- Carrier for two electronic units in a mower's rear box, so that they can be wired and tested on the bench. 600 a year.
- It lies flat on the box's front wall. Datum: y from the machine's centre line, z from the ground.
- Wall: screws come through from the front, M5, at y -34 and 262, z 432 and 495. Nobody can reach behind the plate with a spanner.
- Relay board: 140 x 90, centred at (64, 482), M3 holes 130 x 80 apart. It needs 8 mm of air behind it.
- Motor controller: 90 x 130, centred at (205, 468), M4 holes 70 x 118 apart, also raised by 8 mm; 0.42 kg.
- A cable grommet of 17 mm radius sits at (274, 522).
- Room: y up to 282, z up to 545.
- Damp air, vibration.

Both units weigh little, so a flat 1.2 mm DC01 sheet would carry them once it lies against the wall. But the controller's M4 standoffs need about 1.3 mm of sheet to sit flush and hold, for which 1.2 mm is 0.1 mm too thin, so the plate is 1.5 mm thick. It is laser-cut, which places all twelve holes in one go, and zinc plated against damp.

The wall screws need threads that hold themselves, so their four holes are 6.4 mm for pressed-in M5 clinch nuts. The units stand on pressed-in standoffs, 10 mm long: 4.2 mm holes for the M3 ones and 7.1 mm for the M4. Their length counts from the plate's back, so with 1.5 mm sheet they leave 8.5 mm of air; 8 mm ones would leave only 6.5. Nothing has to be held from behind.

The outline follows what it carries. It runs from y -48 to 274 and up to z 537. Under the board it ends at z 420, and under the taller controller it steps down to 399. The upper corner by the grommet is cut back to y 252 and z 503, which clears the rubber flange. Corners have a 4 mm radius, so that they don't cut wires as the plate is lowered in.

The part in build123d (millimetres):

```python
"""Gear plate. Its x and y are the brief's y and z; the face at z = 0 lies on the wall."""

from build123d import *

CLINCH_HOLE = {4: 5.4, 5: 6.4, 6: 8.7}
STANDOFF_HOLE = {3: 4.2, 4: 7.1}
PLATE_T = 1.5  # the M4 standoffs need about 1.3
GEAR_SCREWS = [(y, z) for z in (495, 432) for y in (-34, 262)]
BOARD_AT = (64, 482)
BOARD_PITCH = (130, 80)
DRIVER_AT = (205, 468)
DRIVER_PITCH = (70, 118)


def grid(pitch, centre=(0, 0)):
    return [(centre[0] + i * pitch[0] / 2, centre[1] + k * pitch[1] / 2) for i in (-1, 1) for k in (-1, 1)]


def rounded(corners, radius):
    """A polygon with rounded corners; a third number at a corner is its own radius."""
    with BuildSketch() as shape:
        with BuildLine():
            Polyline(*(c[:2] for c in corners), close=True)
        make_face()
        for c in corners:
            if r := (c[2] if len(c) > 2 else radius):
                fillet(shape.vertices().sort_by_distance((*c[:2], 0))[0], r)
    return shape.sketch


# Carries the relay board and the track controller
with BuildPart() as plate:
    with BuildSketch():
        add(rounded([(-48, 420), (158, 420), (158, 399), (274, 399), (274, 503), (252, 503), (252, 537), (-48, 537)], 4))
        for d, places in [(CLINCH_HOLE[5], GEAR_SCREWS), (STANDOFF_HOLE[3], grid(BOARD_PITCH, BOARD_AT)), (STANDOFF_HOLE[4], grid(DRIVER_PITCH, DRIVER_AT))]:
            with Locations(*places):
                Circle(d / 2, mode=Mode.SUBTRACT)
    extrude(amount=PLATE_T)

result = plate.part
```
